- Insulates one coil of a servo motor from its steel tooth, and holds the coil's two ends.
- Tooth: 7.4 wide, 53 long along the shaft. The bobbin slides on from outside and has the room from radius 27.8 to 34.98 along the tooth's middle, and out to radius 39 beyond the tooth's end on the pins' side; teeth are 30° apart, with 0.25 mm of paper between neighbours.
- Winding: 70 turns, 0.51 mm over the enamel, wound by machine.
- Two pins, 1 mm thick with a 1.5 mm head, stand parallel to the shaft at radius 37, 3.5 to each side of the tooth's middle. They are soldered into a 1.6 mm board whose near face lies 7 mm beyond the tooth's end.
- The yoke ring passes over from the end without pins. Its inside has twelve flats, one over each tooth, 34.98 mm from the shaft's axis; the corners between them are cut off at 36.09 mm.
- Up to 680 V to earth; about 115 °C, later potted in epoxy. 240,000 a year.

Soldering heats the pins while the plastic holds them, and the winding stays near 115 °C. Glass-filled PPS bears both, and it flows into thin walls.

Every tenth of wall costs copper, so walls and flanges are 0.8 mm. The hole leaves 0.1 mm beside the tooth at its inner end and widens by 0.6° of draft; the barrel keeps its full 0.8 mm at the wide end. Between the flanges are at least 5.3 mm, enough for ten wires side by side. Each half of the winding room measures about 19 mm², of which 70 wires fill 70 × 0.204 = 14.3 mm², or 75 %.

The flanges stop about 0.25 mm short of the slot's middle line, which leaves room for the paper. The pins are moulded in, head first, in two small bosses on one end only, because the yoke must pass the other. Notches 1.5 mm deep in the outer flange lead the wire to the pins below the board.

The model, in CadQuery:

```python
"""Bobbin. The shaft's axis is z, with z = 0 at the middle of the tooth's length; the tooth lies along +x, and the pins point to +z."""

from math import pi, radians, tan
import cadquery as cq

DRAFT = 1
SHEET = 0.5
SHEETS = 106
TEETH = 12
TOOTH_W = 7.4
SHOE_AT = 27.8
YOKE_AT = 35
BOBBIN_WALL, BOBBIN_PLAY, BOBBIN_END_PLAY, BOBBIN_HEAD, BOBBIN_DRAFT, SLOT_GAP = 0.8, 0.1, 0.3, 7, 0.6, 0.25
PIN_D, PIN_L, PIN_R, PIN_OFFSET, PIN_BOSS, PIN_DEPTH, PIN_HEAD = 1, 7.2, 37, 3.5, 3, 3.5, (1.5, 0.5)
WIRE_ROOM = 1.5
PIN_POINT = 0.2
STACK = SHEET * SHEETS
HALF_SLOT = tan(pi / TEETH)


def lean(height, angle=DRAFT):
    """How far a drafted wall moves over a height."""
    return height * tan(radians(angle))


BOBBIN_FROM, BOBBIN_TO, BOBBIN_HALF = SHOE_AT, YOKE_AT - BOBBIN_PLAY, STACK / 2 + BOBBIN_HEAD
MOUTH_PLAY = BOBBIN_PLAY + lean(BOBBIN_TO - BOBBIN_FROM, BOBBIN_DRAFT)
BARREL = (TOOTH_W / 2 + MOUTH_PLAY + BOBBIN_WALL, STACK / 2 + BOBBIN_END_PLAY + BOBBIN_WALL + 0.2)
PIN_SEAT = BOBBIN_HALF - WIRE_ROOM
PIN_FEET = [(PIN_R, side * PIN_OFFSET, PIN_SEAT - PIN_DEPTH) for side in (-1, 1)]


def make_barrel():
    """The outside of the bobbin's tube, crowned at both ends."""
    y, z = BARREL
    return (
        cq.Workplane("YZ", origin=(BOBBIN_FROM, 0, 0))
        .polyline([(-y, -z), (0, -z - 0.1), (y, -z), (y, z), (0, z + 0.1), (-y, z)])
        .close()
        .extrude(BOBBIN_TO - BOBBIN_FROM)
        .edges("|X")
        .edges("<Y or >Y")
        .fillet(1)
    )


def make_tooth_hole():
    """The bobbin's hole for its tooth, drawn at its mouth."""
    return (
        cq.Workplane("ZY", origin=(BOBBIN_TO, 0, 0))
        .rect(STACK + 2 * (BOBBIN_END_PLAY - BOBBIN_PLAY + MOUTH_PLAY), TOOTH_W + 2 * MOUTH_PLAY)
        .extrude(BOBBIN_TO - BOBBIN_FROM, taper=BOBBIN_DRAFT)
    )


def make_bobbin():  # moulded round its two pins
    body = make_barrel()
    for back, way in ((BOBBIN_FROM, 1), (BOBBIN_TO, -1)):
        half = min(back, back + way * BOBBIN_WALL) * HALF_SLOT - SLOT_GAP
        face = back + way * BOBBIN_WALL
        flange = (
            cq.Workplane("XY")
            .polyline([(back, -half), (back, half), (face, half), (face + way * lean(half, BOBBIN_DRAFT), 0), (face, -half)])
            .close()
            .extrude(BOBBIN_HALF, both=True)
        )
        body = body.union(flange)
    body = body.cut(make_tooth_hole())

    bosses = (
        cq.Workplane("YZ", origin=(BOBBIN_TO, 0, 0))
        .pushPoints([(side * PIN_OFFSET, PIN_SEAT - (PIN_DEPTH + 1) / 2) for side in (-1, 1)])
        .rect(PIN_BOSS, PIN_DEPTH + 1)
        .extrude(PIN_R + PIN_BOSS / 2 - BOBBIN_TO, taper=DRAFT)
    )
    wire_notches = (
        cq.Workplane("XY", origin=(0, 0, PIN_SEAT))
        .pushPoints([(PIN_R, side * PIN_OFFSET) for side in (-1, 1)])
        .rect(2 * PIN_BOSS, 2 * WIRE_ROOM)
        .extrude(WIRE_ROOM)
    )
    body = body.union(bosses).cut(wire_notches)
    for foot in PIN_FEET:
        body = body.cut(make_terminal_pin().translate(foot))
    return body


def make_terminal_pin():  # its head anchors it in the bobbin
    head = cq.Workplane("XY").circle(PIN_HEAD[0] / 2).extrude(PIN_HEAD[1])
    return cq.Workplane("XY").circle(PIN_D / 2).extrude(PIN_L).faces(">Z").edges().chamfer(PIN_POINT).union(head)


result = make_bobbin()
```
